This piece closes the lower front of an inspection UAV's fuselage. Stations run aft from the nose along the fuselage axis.

It meets the nose cap at 105, the rear belly at 1,065 and the upper shell at axis height; all joints are bonded, with 0.15 mm for adhesive, save 0.075 mm between the edges at the nose cap. Inside, the belly is also bonded to a 16 mm lip of the nose cap, to 16 mm of a printed frame's band at the rear joint, and along each side to 12.5 mm of glass tape on a plywood longeron. Outer half width and depth below the axis:

- 105: 115 and 81 mm
- 350: 154 and 119 mm
- 700: 159 and 146 mm
- 1,065: 142 and 151 mm

Cross frames, 4 mm thick, are bonded inside at 185, 330, 560 and 900. The belly falls from the nose to beyond 560, and rain may get in ahead of the first three frames.

A payload hatch cover, 174.8 x 238.8 mm in plan with 21.4 mm corners, lies flush at station 742 with 0.6 mm of gap.

The frames carry the equipment. The skin sees 0.7 kPa of air load, handling, sun, and -20 to 50 °C. Fifty a year, at low tooling cost.

A large, smooth, open shell at 50 a year suits vacuum forming: one simple mould, and minutes a piece. Injection moulding would need a tool over a metre long, and laminate takes hours of lay-up. I choose ASA because it stands sun and weather, and paint it white.

The finished wall is 1 mm. That is enough because frames and longitudinal seams support it. The sides lean in by 2.7° from the joint at axis height, so the shell leaves its mould.

After forming, the edges are trimmed 0.075 mm short of each seam, which is half the bond line; the rear belly and the upper shell leave the other half. The nose cap runs to 105 itself, so the edges there lie 0.075 mm apart, and the 0.15 mm bond on its lip carries that joint. The hatch opening is routed to 176 x 240 mm with 22 mm corners, for an even gap round the cover.

Three 3 mm drains lie on the centre line at stations 179, 324 and 554. Each is just ahead of a frame, where water would collect.

CAD program (build123d, mm):

```python
"""Fore belly."""

import math
from functools import cache
from typing import NamedTuple
from build123d import *

BOND = 0.15  # bond line
TRIM = BOND / 2  # formed pieces end this far short of their seams
SHELL = 1
SKIN = 0.8
WING_SKIN = 0.5
LINER = 2
DRAFT = 2.7  # the shells lean in from their parting
NOSE_Y, NOSE_Z, RAKE = -560, 239, 3.4  # the axis rises toward the tail
HULL = [  # station, half width, above the axis, below it, fullness above, fullness below
    (0, 0, 0, 0, 2, 2), (15, 45, 39, 32, 2.05, 2.05), (50, 83, 73, 59, 2.1, 2.1), (105, 115, 106, 81, 2.2, 2.2),
    (200, 139, 139, 101, 2.3, 2.35), (350, 154, 165, 119, 2.45, 2.5), (520, 159, 172, 134, 2.7, 2.5), (700, 159, 165, 146, 2.8, 2.5),
    (900, 153, 146, 153, 2.8, 2.5), (1065, 142, 129, 151, 2.75, 2.45), (1260, 123, 110, 134, 2.6, 2.4), (1460, 98, 92, 105, 2.4, 2.3),
    (1710, 68, 71, 70, 2.25, 2.2), (1910, 51, 56, 51, 2.1, 2.1), (2080, 42, 43, 42, 2, 2), (2120, 40, 40, 40, 2, 2)]
NOSE_SEAM = 105
MID_SEAM = 1065
TAIL_SEAM = 2080


class Panel(NamedTuple):
    span: tuple  # root, tip joint
    lead: tuple  # leading edge at both
    trail: tuple  # trailing edge at both
    upper: tuple  # nose height, crest place and crest height of the section's control polygon, in chords; slope of its straight tail
    lower: tuple
    flap: float  # where the control surface begins
    throw: float  # how far it swings each way
    spar: tuple  # share of the chord, where it begins, thickness of its caps
    ribs: tuple  # plain ribs between root and tip rib
    tubes: tuple  # sleeves: y, z, diameter, where they end
    tip: tuple  # sections of the tip: x, z, roll, leading edge, trailing edge, relative thickness
    skin: float
    liner: float


WING_Z, TAIL_Z, TAIL_V = 370, 355, 32.5  # the chord planes on the centre line; the tail's dihedral
MAIN_JOINER, REAR_JOINER, TAIL_JOINER, TAIL_PIN = (35, 1.5), (20, 1.5), (16, 3), 6  # diameter and wall
SLEEVE = 1
WING = Panel((175, 1810), (0, 152), (398, 448), (0.055, 0.2, 0.125, 10), (0.04, 0.15, 0.068, 4), 985, 20, (0.36, 181, 2), (955, 1070, 1400),
             ((112, 6.5, MAIN_JOINER[0] + 2 * SLEEVE, 634), (270, 6, REAR_JOINER[0] + 2 * SLEEVE, 634)),
             ((1810, 0, 0, 152, 448, 1), (1858, 2, 8, 162, 448, 0.96), (1905, 12, 19, 183, 445, 0.88), (1944, 30, 30, 218, 439, 0.8),
              (1974, 53, 40, 268, 432, 0.74), (1992, 73, 47, 328, 427, 0.8), (2000, 84, 50, 380, 424, 1.2)), WING_SKIN, LINER)
TAIL = Panel((72, 540), (1166, 1316), (1518, 1538), (0.04, 0.15, 0.072, 7), (0.04, 0.15, 0.072, 7), 118, 25, (0.45, 196.5, 0), (195, 300, 420),
             ((1293, 0, TAIL_JOINER[0] + 2 * SLEEVE, 303),),
             ((540, 0, 0, 1316, 1538, 1), (565, 0, 0, 1334, 1539, 0.95), (588, 0, 0, 1366, 1540, 0.88), (608, 0, 0, 1415, 1540, 0.82), (621, 0, 0, 1470, 1540, 0.85), (627, 0, 0, 1508, 1539, 1.1)), SKIN, 0)
TAIL_PIN_Y = 1410
TAIL_PLUG_Y = 1350
PLUG_Y = 218
ROOT_Z = 7
LOOM_HOLE = 42  # in the upper shell, not in this piece


class Hatch(NamedTuple):
    side: int
    corners: tuple
    reach: tuple  # stations of the hatch's two ends
    rim: tuple  # and of its rim's
    screws: tuple  # x, station
    seal: float  # station where the gasket crosses at the front


PAYLOAD_HATCH = Hatch(-1, ((88, 622), (88, 862)), (622, 862), (608, 876), ((55, 639), (55, 845)), 622)
HATCH_R = 22
NOSE_FRAME = 185
PACK_FRAME = 330
MAIN_FRAME = 560
DRAIN = 3
FIN_PEG, FIN_PEGS, FIN_PEG_TOP = 10, (1335, 1385), 326  # y, and height above the floor
FITTINGS = {"dome": (0, 955, 1, 66), "puck": (0, 1588, 1, 62), "disc": (0, 745, 1, 54), "whip": (-45, 1412, -1, 26),
            "switch": (52, 1760, -1, 26)}  # x, station, side, diameter of the seat
FITTING_SPIGOT = 20


def sin(angle):
    return math.sin(math.radians(angle))


def cos(angle):
    return math.cos(math.radians(angle))


def tan(angle):
    return math.tan(math.radians(angle))


def at(x=0, y=0, z=0):
    return Location((x, y, z))


def turn(x=0, y=0, z=0):
    return Location((0, 0, 0), (x, y, z))


def spot(place, x=0, y=0, z=0):
    return (place * at(x, y, z)).position


def way(place, x=0, y=0, z=0):
    return spot(place, x, y, z) - place.position


def across(v):
    return Vector(-v.X, v.Y, v.Z)


def starboard(place):
    """The place opposite a port one, for a piece that is symmetric about its own YZ plane, or mirrored in it."""
    return Location(Plane(across(place.position), -across(way(place, x=1)), across(way(place, z=1))))


def both(*places):
    return [*places, *map(starboard, places)]


BODY = at(0, NOSE_Y, NOSE_Z) * turn(x=RAKE)
ROOT = {WING: at(z=WING_Z), TAIL: at(z=TAIL_Z) * turn(y=-TAIL_V)}
TO_PORT = turn(y=90)
DOWN = turn(x=180)


@cache
def bends(xs, ys):
    """Second derivatives of the natural spline through the points."""
    ratio, rest = [0], [0]
    for k in range(1, len(xs) - 1):
        a, b = xs[k] - xs[k - 1], xs[k + 1] - xs[k]
        pivot = 2 * (a + b) - a * ratio[-1]
        ratio.append(b / pivot)
        rest.append((6 * ((ys[k + 1] - ys[k]) / b - (ys[k] - ys[k - 1]) / a) - a * rest[-1]) / pivot)
    out = [0]
    for r, q in zip(ratio[::-1], rest[::-1]):
        out.insert(0, q - r * out[0])
    return out


def faired(rows, x, spread=float):
    """The row at x, on a batten laid through the given rows."""
    xs, x = tuple(spread(r[0]) for r in rows), spread(x)
    k = min(max(sum(x >= v for v in xs) - 1, 0), len(xs) - 2)
    h = xs[k + 1] - xs[k]
    t = (x - xs[k]) / h
    return [(1 - t) * ys[k] + t * ys[k + 1] - h * h * t * (1 - t) * ((2 - t) * bends(xs, ys)[k] + (1 + t) * bends(xs, ys)[k + 1]) / 6 for ys in list(zip(*rows))[1:]]


def steps(a, b, count):
    return [a + (b - a) * k / count for k in range(count + 1)]


def spline(points):
    return Edge.make_spline(points, parameters=list(range(len(points))))


def closed(*runs):
    """A wire along the runs of edges, with straight lines over the gaps between them."""
    edges = []
    for (run, end), (after, start) in zip([(r, r[2]) for r in runs], [(r, r[1]) for r in runs[1:] + runs[:1]]):
        edges += run[0] + ([Edge.make_line(end, start)] if (end - start).length > 1e-5 else [])
    return Wire(edges)


def oval_point(y, half, high, full, angle, lean=0):
    c, s = cos(angle), abs(sin(angle))
    r = (abs(c) ** full + s ** full) ** (-1 / full)
    return Vector((half - lean * abs(high) * r * s) * r * c, y, high * r * s)


def hull_point(s, angle, side):
    half, above, below, full_above, full_below = faired(HULL, s, math.sqrt)
    return oval_point(s, half, above if side > 0 else -below, full_above if side > 0 else full_below, angle, tan(DRAFT))


def arch_points(surface, s, inset, side):
    """Half a section of a surface, from port over the top (or under the bottom) to starboard, the inset inside it."""
    points = []
    for angle in steps(0, 90, 8):
        half = side if angle else 1
        p = surface(s, angle, half)
        normal = (surface(s + 0.2, angle, half) - surface(s - 0.2, angle, half)).cross(surface(s, angle + 0.1, half) - surface(s, max(angle - 0.1, 0), half)).normalized() * half
        level = Vector(normal.X, 0, normal.Z if angle else 0)
        p -= level * (inset / level.length ** 2)
        points.append(Vector(p.X if angle < 90 else 0, s, p.Z if angle else 0))
    return points + [across(p) for p in points[-2::-1]]


def arch(surface, s, inset, side, way=1):
    points = arch_points(surface, s, inset, side)[::way]
    return [spline(points)], points[0], points[-1]


def stations(s0, s1):
    return [u * u for u in steps(math.sqrt(s0), math.sqrt(s1), max(3, round((math.sqrt(s1) - math.sqrt(s0)) * 1.1)))]


@cache
def hull_shell(s0, s1, outer, inner, side):
    """Half the layer between two insets."""
    return Solid.make_loft([closed(arch(hull_point, s, outer, side), arch(hull_point, s, inner, side, -1)) for s in stations(s0, s1)])


def on_hull(x, s, side=1, inset=0):
    """The place on the skin at x and station s, with z along the outward normal."""
    low, high = 0, 180
    for _ in range(30):
        angle = (low + high) / 2
        low, high = (angle, high) if hull_point(s, angle, side).X > x else (low, angle)
    along = hull_point(s + 1, angle, side) - hull_point(s - 1, angle, side)
    normal = along.cross(hull_point(s, angle + 0.1, side) - hull_point(s, angle - 0.1, side)).normalized() * side
    return Location(Plane(hull_point(s, angle, side) - normal * inset, along.cross(normal), normal))


def fitting_place(name):
    x, s, side, _ = FITTINGS[name]
    return on_hull(x, s, side)


IN_BODY = BODY.inverse()


def rod(place, diameter, start, end):
    """A cylinder along a place's z."""
    return Solid.make_cylinder(diameter / 2, end - start, Plane(place * at(z=start)))


@cache
def hatch_outline(hatch, grow=0):
    with BuildSketch() as outline:
        with BuildLine():
            FilletPolyline(*hatch.corners, *[(-x, s) for x, s in hatch.corners[::-1]], radius=HATCH_R, close=True)
        make_face()
        if grow:
            offset(amount=grow)
    return outline.sketch.face()


def hatch_prism(hatch, grow=0):
    return Solid.extrude(at(z=5 * hatch.side) * hatch_outline(hatch, grow), (0, 0, 200 * hatch.side))


def shell_holes(side, aft):
    """Holes that are drilled in a shell: a place on the axis just outside, with z outward, the diameter and the depth."""
    holes = [(fitting_place(name) * at(z=3), FITTING_SPIGOT + 0.5, 9) for name, (_, s, where, _) in FITTINGS.items() if where == side and (s > MID_SEAM) == aft]
    if side > 0 and not aft:
        ways = [(y, z, d + 0.5) for y, z, d, _ in WING.tubes] + [(PLUG_Y, ROOT_Z, LOOM_HOLE)]
        holes += [(place, d, 50) for y, z, d in ways for place in both(IN_BODY * ROOT[WING] * at(165, y, z) * TO_PORT)]
    if side > 0 and aft:
        ways = [(TAIL.tubes[0][0], TAIL_JOINER[0] + 0.5), (TAIL_PLUG_Y, 10), (TAIL_PIN_Y, TAIL_PIN + 0.5)]
        holes += [(place, d, 24) for y, d in ways for place in both(IN_BODY * ROOT[TAIL] * at(62, y) * TO_PORT)]
    if side < 0 and not aft:  # a drain ahead of each of the first three frames
        holes += [(on_hull(0, s - 2 * DRAIN, side) * at(z=3), DRAIN, 9) for s in (NOSE_FRAME, PACK_FRAME, MAIN_FRAME)]
    if side < 0 and aft:
        holes += [(IN_BODY * at(0, y, FIN_PEG_TOP - 45) * DOWN, FIN_PEG + 0.5, 36) for y in FIN_PEGS]
    return holes


side = -1
aft = False
hatch = PAYLOAD_HATCH

with BuildPart() as part:
    front, rear = (MID_SEAM, TAIL_SEAM) if aft else (NOSE_SEAM, MID_SEAM)
    add(hull_shell(front + TRIM, rear - TRIM, 0, SHELL, side))
    split(bisect_by=Plane.XY.offset(side * TRIM), keep=Keep.TOP if side > 0 else Keep.BOTTOM)
    if hatch:
        add(hatch_prism(hatch), mode=Mode.SUBTRACT)
    for place, diameter, depth in shell_holes(side, aft):
        add(rod(place, diameter, -depth, 0), mode=Mode.SUBTRACT)

result = part.part
```
